- Holds at least 20 litres of petrol for a small utility vehicle, beside a hot engine bay.
- Room: 435 mm along the vehicle, 330 mm across and 330 mm high, necks and pump included. It stands on a flat tray, held down by two 30 mm wide straps that cross its top at x = -55 and +130 mm.
- Datum: the middle of the tank in plan, x forward, y outboard. The opening for access above reaches from x = -257 to +113 mm and out to y = +80 mm.
- Two bought HDPE necks are welded on top, one for the filler and one for the pump. Each has a 44 mm spigot and a flat 64 mm flange; their caps are 62 mm across, and the filler's has a rollover vent.
- The pump hangs 222 mm below the tank's top face and should draw from close to the floor.
- Full weight, 2.5 times on bumps; vibration and summer heat.
- 400 a year.

The necks are HDPE, so the tank is too: they weld on, and petrol does not attack it. Rotational moulding suits 400 a year, because its mould is simple and unpressurised. A blow mould would cost much more, and a welded metal tank would have long seams to keep tight.

The pump sets the height. Its 222 mm, a 4 mm gap and a 4 mm floor make 230 mm. At 410 x 260 mm in plan the inside holds about 22 litres.

The room sets the length. Petrol swells HDPE by about 2%, here 8 mm, and 40 degrees of warming adds about 3 mm. A 430 mm tank would grow by 12 mm with only 5 mm to spare in the 435 mm, some 7 mm short of room. At 410 mm the tank has 25 mm to spare and grows by 11 mm, which leaves 14 mm for bulging ends and the moulding's scatter.

The wall is 4 mm, and every outside edge has a 25 mm radius so that the powder flows and builds up evenly in the corners.

The top stays flat for the neck flanges. Their 44 mm holes are drilled after moulding, at x = 40, y = 40 for the filler and x = -140, y = -30 for the pump. Both caps then lie wholly under the access opening.

CAD program (CadQuery, mm):

```python
"""Fuel tank."""

import cadquery as cq

TANK = (410, 260, 230)  # 25 shorter than its room, as petrol and heat make it grow
TANK_WALL = 4
TANK_HOLE = 44
NECKS = [(40, 40), (-140, -30)]  # filler and pump, both lie under the access opening


def tank_body(inset):
    return cq.Workplane("XY").box(*(size - 2 * inset for size in TANK)).edges().fillet(25 - inset)


result = (
    tank_body(0)
    .cut(tank_body(TANK_WALL))
    .faces(">Z")
    .workplane(origin=(0, 0, 0))
    .pushPoints(NECKS)
    .hole(TANK_HOLE, 10)
)
```
